In the belly of a quadcopter a tray holds the electronics above and a payload below. The housing round it leaves 88 mm of width and runs from y -94 to 102 (from the craft's centre, y to the tail). The tray hangs on six posts with M3 threads at x ±28, y -86, 4 and 72. On top sit a power board with M3 holes at x ±33, y -75 and -9, a flight computer at x ±22.5, y 15.5 and 60.5, and two radios with M2.5 holes at y 89, x -34, -4, 6 and 32. From below come M3 damper studs at x ±33, y -16 and 54, and M3 safety screws at x ±33, y 19. The payload pulls 36 N. We build 200 a year.

Eighteen screws and studs find their threads in this plate, without nuts. That sets the thickness: 3 mm of 6061-T6 gives an M3 thread six turns, plenty for the 9 N that each damper brings in at 3 g. The outline and windows are cut by laser, then the holes are drilled and tapped.

The plate is 78 mm wide and runs from y -90 to 99, with 7 mm cut off its front corners. Large windows take out metal under the boards: 58 x 74 mm under the power board and 36 x 68 mm under the flight computer, with four small ones beside and behind. Rails 10 mm wide remain beside the front window, and they carry the power board's screws and the front dampers. The six post holes are 3.4 mm, so the tray can settle on its posts before the screws are tightened.

The part in OpenSCAD (millimetres):

```openscad
// Avionics tray. Lower frame plate: carries the boards above and the payload dampers below

$fn = 96;

M3_CLEAR = 3.4;
RIB_Y = [4, 72];
NOSE_RIB_Y = -86;
SPACER_X = 28;
TRAY_T = 3;
TRAY_X = 39;
TRAY_Y = [-90, 99];
POWER_Y = -42;
POWER_HOLES = [66, 66];
COMPUTER_Y = 38;
COMPUTER_HOLES = 45;
RADIO_AT = [-19, 89];
RADIO_HOLES = 30;
RECEIVER_AT = [19, 89];
RECEIVER_HOLES = 26;
PAYLOAD_X = 33;
PAYLOAD_Y = [-16, 54];
SIDES = [-1, 1];

NOSE_CUT = 7;
NOSE_R = 2;
TAIL_R = 4;
WINDOW_R = 4;

function pairs(spots) = [for (s = spots, side = SIDES) [side * s[0], s[1]]];

function grid(width, length, y = 0) =
    pairs([[width / 2, y - length / 2], [width / 2, y + length / 2]]);

SPACER_SPOTS = pairs([for (y = concat([NOSE_RIB_Y], RIB_Y)) [SPACER_X, y]]);
POWER_SPOTS = grid(POWER_HOLES[0], POWER_HOLES[1], POWER_Y);
COMPUTER_SPOTS = grid(COMPUTER_HOLES, COMPUTER_HOLES, COMPUTER_Y);
PAYLOAD_MIDDLE = (PAYLOAD_Y[0] + PAYLOAD_Y[1]) / 2;
PAYLOAD_SPOTS = pairs([for (y = PAYLOAD_Y) [PAYLOAD_X, y]]);
CATCH_SPOTS = pairs([[PAYLOAD_X, PAYLOAD_MIDDLE]]);
RADIO_SPOTS = [
    for (board = [[RADIO_AT, RADIO_HOLES], [RECEIVER_AT, RECEIVER_HOLES]], side = SIDES)
        board[0] + [side * board[1] / 2, 0]
];

// Plate with 45 degree nose corners, all corners rounded
module outline() {
    inset = NOSE_R * tan(22.5);
    hull()
        for (side = SIDES) {
            translate([side * (TRAY_X - NOSE_CUT - inset), TRAY_Y[0] + NOSE_R])
                circle(NOSE_R);
            translate([side * (TRAY_X - NOSE_R), TRAY_Y[0] + NOSE_CUT + inset])
                circle(NOSE_R);
            translate([side * (TRAY_X - TAIL_R), TRAY_Y[1] - TAIL_R])
                circle(TAIL_R);
        }
}

// Rounded windows of one size
module windows(spots, width, length, radius = WINDOW_R) {
    for (spot = spots)
        translate(spot)
            offset(r = radius)
                square([width - 2 * radius, length - 2 * radius], center = true);
}

module holes(spots, d) {
    for (spot = spots)
        translate(spot)
            circle(d = d);
}

linear_extrude(height = TRAY_T)
    difference() {
        outline();

        windows([[0, POWER_Y]], 58, 74);
        windows([[0, COMPUTER_Y]], 36, 68);
        windows(pairs([[28, COMPUTER_Y]]), 12, 22);
        windows(pairs([[19, RADIO_AT[1]]]), 18, 11);

        holes(SPACER_SPOTS, M3_CLEAR);
        holes(concat(POWER_SPOTS, COMPUTER_SPOTS, PAYLOAD_SPOTS, CATCH_SPOTS), 3);
        holes(RADIO_SPOTS, 2.5);
    }
```
